We need the hatch over the battery bay of a surveillance drone, 150 a year, opened by hand at every battery change and exposed to drizzle and rough handling. With x forward and z up from the boom axis, it closes the fuselage from x -20 to 413 along a seam through z 124 (x -20 to 20), 117 (x 120), 93 (x 260) and 52 (x 384 to 413), and continues the fuselage's outside, which is 188 mm wide with its top at z 160 at x 80, and 150 mm wide with its top at z 78 at x 400. The bay beneath runs from x 4 to 386 and is 132 mm wide, narrowing to 126 mm from x 340 forward; two 12 x 3 mm magnets lie flush in the seam on the centreline at x -8 and 398, and air suction lifts the hatch with about 15 N. A finger dip in each flank, under the seam at x 260, bares nearly 5 mm of the hatch's edge. Under the hatch stand the battery, 112 mm wide and up to z 68 from x 222 to 380, and the yoke of the camera's retractor, 88 mm wide and up to z 148 from x 100 to 125.

The hatch must find its own place, stay shut against 15 N and open without a tool. I mould it in bead foam as a dome with a 5 mm wall, which is light and forgives being dropped.

A rim reaches 5 mm into the bay. It has 0.3 mm of play all round and tapers in by 3 mm a side over its lowest 4 mm, so the hatch centres itself even when it is put on crooked. The ends of the hatch stop 0.3 mm short of x -20 and 413.

Two seats of 12.1 mm, 3 mm deep, take magnets opposite those in the seam. Each pair holds about 25 N, so 50 N stands against 15 N. Fingers in the two dips open it with about 38 N in all, since it tips about its rear end and the front pair lets go first. The foam stays solid around the seats so that they don't tear out. Elsewhere the dome is hollowed inside the rim and, over most of its length, outside it too. The hollow clears the battery by about 1 mm and the yoke by about 2 mm, so the wall can't grow inward there.

The part in CadQuery (millimetres):

```python
"""Front hatch."""

import math
import cadquery as cq

GLUE = 0.1  # bond line
GAP = 0.3  # round hatches
BODY_ROWS = [(-615, 9, 51, 147, 4, 4), (-520, 22, 35, 161, 3.6, 3.8), (-420, 37, 15, 171, 3.2, 3.6), (-330, 56, 2, 173, 3, 3.6), (-200, 77, -8, 170, 3, 3.6), (-60, 91, -15, 166, 3, 3.6), (80, 94, -25, 160, 3, 3.6),
             (200, 93, -41, 148, 3, 3.6), (300, 90, -48, 121, 3, 3.6), (400, 75, -50, 78, 2.6, 3), (460, 54, -47, 44, 2.3, 2.5), (490, 38, -40, 20, 2.2, 2.2)]
WAIST = 0.45  # height of the widest line
HATCH_SEAM = [(413, 52), (384, 52), (260, 93), (120, 117), (20, 124), (-180, 124), (-315, 140), (-352, 140)]
HATCH_SPLIT, HATCH_WALL, HATCH_RIM, RIM_TAPER = -20, 5, 5, 3
HATCH_MAGNETS = [(398, 52), (-8, 124)]
MAGNET = (12, 3)  # a pair holds about 25 N
ROOM_PLAN = [(386, 63), (340, 66), (-150, 66), (-225, 56), (-315, 38)]  # x, half width
BRIDGE_X = (-44, 4)


def row_at(rows, s):
    """The row at s, on curves that pass through the given rows and never overshoot them."""
    steps = [b[0] - a[0] for a, b in zip(rows, rows[1:])]
    rates = [[(v - u) / h for u, v in zip(a, b)] for a, b, h in zip(rows, rows[1:], steps)]
    slopes = [rates[0], *([2 * p * q / (p + q) if p * q > 0 else 0 for p, q in zip(a, b)] for a, b in zip(rates, rates[1:])), rates[-1]]
    k = max(0, min(sum(r[0] <= s for r in rows) - 1, len(steps) - 1))
    t, h = (s - rows[k][0]) / steps[k], steps[k]
    return [(1 + 2 * t) * (1 - t) ** 2 * a + t * (1 - t) ** 2 * h * p + t * t * (3 - 2 * t) * b + t * t * (t - 1) * h * q for a, b, p, q in zip(rows[k], rows[k + 1], slopes[k], slopes[k + 1])]


def even(rows, count):
    return [row_at(rows, rows[0][0] + i * (rows[-1][0] - rows[0][0]) / (count - 1)) for i in range(count)]


def between(points, x):
    """The height of a polyline at x."""
    points = sorted(points)
    k = max(0, min(sum(p[0] <= x for p in points) - 1, len(points) - 2))
    (x0, a), (x1, b) = points[k], points[k + 1]
    return a + (b - a) * (x - x0) / (x1 - x0)


def stretch(points, x0, x1, more=0):
    """The part of a polyline between two stations, higher by more."""
    return [(x, between(points, x) + more) for x in sorted({x0, x1, *(x for x, _ in points if x0 < x < x1)})]


def body_section(x, half, bottom, top, n_top, n_bottom):
    mid, turns, edges = bottom + WAIST * (top - bottom), [k * math.pi / 12 for k in range(13)], []
    for high, power in ((top - mid, n_top), (bottom - mid, n_bottom)):
        reach = [(abs(math.cos(t)) ** power + abs(math.sin(t)) ** power) ** (-1 / power) for t in turns]
        points = [cq.Vector(x, half * r * math.cos(t), mid + high * r * math.sin(t)) for t, r in zip(turns, reach)]
        edges.append(cq.Edge.makeSpline(points, tangents=[cq.Vector(0, 0, high), cq.Vector(0, 0, -high)], parameters=turns, scale=False))
    return cq.Wire.assembleEdges(edges)


def body_skin(wall=0):
    rows = even(BODY_ROWS, 24)
    sections = [body_section(x, half - wall, bottom + wall, top - wall, *n) for x, half, bottom, top, *n in (rows[1:] if wall else rows)]
    return cq.Workplane(obj=cq.Solid.makeLoft(sections))


def side_prism(points, half):
    """An outline in x and z, drawn out across the aircraft."""
    return cq.Workplane("XZ", origin=(0, half, 0)).polyline(points).close().extrude(2 * half)


def room_prism(x0, x1, more=0):
    """The room between two stations, wider by more on each side."""
    port = stretch(ROOM_PLAN, x0, x1, more)
    return cq.Workplane("XY").polyline(port + [(x, -y) for x, y in reversed(port)]).close().extrude(195)


def hatch_rim(x0, x1):
    """Drops into the bay; its taper centres the hatch"""
    stations = sorted({x0, x1, *(x for x, _ in HATCH_SEAM + ROOM_PLAN if x0 + 2 * RIM_TAPER < x < x1 - 2 * RIM_TAPER)})
    inner = stations[1:-1]

    def seam(x, more):
        return (x, between(HATCH_SEAM, x) + more)

    under = [seam(x, -HATCH_RIM) for x in (x0 + RIM_TAPER, *inner, x1 - RIM_TAPER)]
    over = [seam(x, HATCH_RIM - 2) for x in (x1 + RIM_TAPER, *reversed(inner))]
    side = [seam(x0 - RIM_TAPER, HATCH_RIM - 2), *under, *over]

    def section(x):
        half, z = between(ROOM_PLAN, x) - GAP, between(HATCH_SEAM, x)
        corners = [(x, s * (half + k * RIM_TAPER), z - 1 + k * (HATCH_RIM - 1)) for s, k in ((1, -1.5), (1, 1.5), (-1, 1.5), (-1, -1.5))]
        return cq.Wire.makePolygon([cq.Vector(*corner) for corner in corners], close=True)

    flanks = cq.Solid.makeLoft([section(x) for x in (x0 - 1, *inner, x1 + 1)], True)
    return room_prism(x0, x1, -GAP).intersect(side_prism(side, 100)).intersect(cq.Workplane(obj=flanks))


back, front = HATCH_SPLIT + GAP, HATCH_SEAM[0][0] - GAP
x0, x1 = BRIDGE_X[1] + GAP, ROOM_PLAN[0][0] - GAP  # the bay

region = side_prism([*stretch(HATCH_SEAM, back, front), (front, 200), (back, 200)], 140)

# The dome inside and outside the rim
cavity = body_skin(HATCH_WALL)
inside = room_prism(x0 + HATCH_RIM, x1 - HATCH_RIM, -GAP - HATCH_RIM).intersect(cavity)

start, end = back + HATCH_WALL, min(front - HATCH_WALL, 250)
magnet_blocks = cq.Workplane("XY").pushPoints([(x, 0) for x, _ in HATCH_MAGNETS]).rect(40, 20).extrude(195)
outside = (
    cq.Workplane("XY", origin=(start, 0, 0))
    .box(end - start, 200, 195, centered=(False, True, False))
    .cut(room_prism(x0, x1, -GAP))
    .cut(magnet_blocks)
    .intersect(cavity)
)

result = body_skin().intersect(region).union(hatch_rim(x0, x1)).cut(inside).cut(outside)

# The seats of the magnets
for x, z in HATCH_MAGNETS:
    seat = cq.Workplane("XY", origin=(x, 0, z - MAGNET[1])).circle((MAGNET[0] + GLUE) / 2).extrude(2 * MAGNET[1])
    result = result.cut(seat)
```
